A small linear actuator slides the fog sleeve of a water nozzle, and needs a seat on the nozzle's side. The nozzle body has a flat lug, 20 mm wide, with two M5 threads 10 mm apart across it; take the point midway between them as zero. The lug runs from 36 mm behind to 6 mm ahead of zero. The actuator stands on a plane 17 mm ahead, with its axis parallel to the nozzle's and 50 mm out from the lug. Its base has two M4 threads, 48 and 54 mm out from the lug and 2 mm to one side and 24 mm to the other. It pushes or pulls with 500 N, or 600 N when stalled, amid spray and knocks. Quantity: 100 a year.

The load hangs 50 mm out from the lug, so bending sets the thickness. At 600 N the leg carries 600 × 48 = 28,800 N mm. Across the two M5 holes, 37 mm of a 48 mm wide strip remain; in 4 mm plate that gives 28,800 / 99 = 290 MPa. S355 bears it, while 3 mm would see about 520 and yield.

A single bend makes the whole bracket: a 30 mm leg against the lug and a 66 mm shelf under the actuator. The shelf lies off-centre, 34 mm to one side and 14 to the other, because the actuator's second thread is 24 mm off the axis.

The blank is laser-cut and bent to a 4 mm inside radius. The M5 clearance holes end about 6 mm from the bend and would be pulled oval by it, so they are drilled afterwards. Paint keeps off the rust.

The model, in FreeCAD:

```python
"""Actuator shelf. x runs outward from the nozzle's axis and z ahead along it; the brief's zero, midway between the M5 threads, is at (46, 0, 221)."""

import math

import FreeCAD as App
import Part
from FreeCAD import Vector

CLEAR = {3: 3.4, 4: 4.5, 5: 5.5, 6: 6.6, 8: 9.0, 10: 11.0, 12: 13.0, 16: 18.0}
BODY_LUGS = (41, 47, 42)
ACTUATOR_X = 96
ACTUATOR_Z = 238
SHELF_T = 4
SHELF_SCREWS = [(ACTUATOR_X - 2, 2), (ACTUATOR_X + 4, -24)]
SHELF_BOLTS_Z = (221,)
SHELF_SCREW_Y = 5


def strip(x, z, length, drop, t, radius, y):
    """Section of a bent sheet: a shelf at the top and a leg down from its inner end."""
    cx, cz = x + t + radius, z - t - radius

    def bend(r):
        mid = r * math.sqrt(0.5)
        return Part.Arc(Vector(cx, y, cz + r), Vector(cx - mid, y, cz + mid), Vector(cx - r, y, cz))

    def line(a, b):
        return Part.LineSegment(Vector(a[0], y, a[1]), Vector(b[0], y, b[1]))

    end, foot = x + length, z - drop
    edges = [
        line((end, z), (cx, z)),
        bend(radius + t),
        line((x, cz), (x, foot)),
        line((x, foot), (x + t, foot)),
        line((x + t, foot), (x + t, cz)),
        bend(radius),
        line((cx, z - t), (end, z - t)),
        line((end, z - t), (end, z)),
    ]
    return Part.Face(Part.Wire([e.toShape() for e in edges]))


def holes(shape, points, normal, d, depth):
    """Holes that go into the plane, against its normal."""
    return shape.cut([Part.makeCylinder(d / 2, depth, p, -normal) for p in points])


BODY_FLAT = BODY_LUGS[1] - 1
SHELF_BOLTS = [(y, SHELF_BOLTS_Z[0]) for y in (-SHELF_SCREW_Y, SHELF_SCREW_Y)]

x, z = BODY_FLAT, ACTUATOR_Z
part = strip(x, z, ACTUATOR_X + 16 - x, 30, SHELF_T, SHELF_T, 14).extrude(Vector(0, -48, 0))
part = holes(part, [Vector(x + SHELF_T, *p) for p in SHELF_BOLTS], Vector(1, 0, 0), CLEAR[5], SHELF_T)
part = holes(part, [Vector(*p, z) for p in SHELF_SCREWS], Vector(0, 0, 1), CLEAR[4], SHELF_T)

result = part
Part.show(result)
```
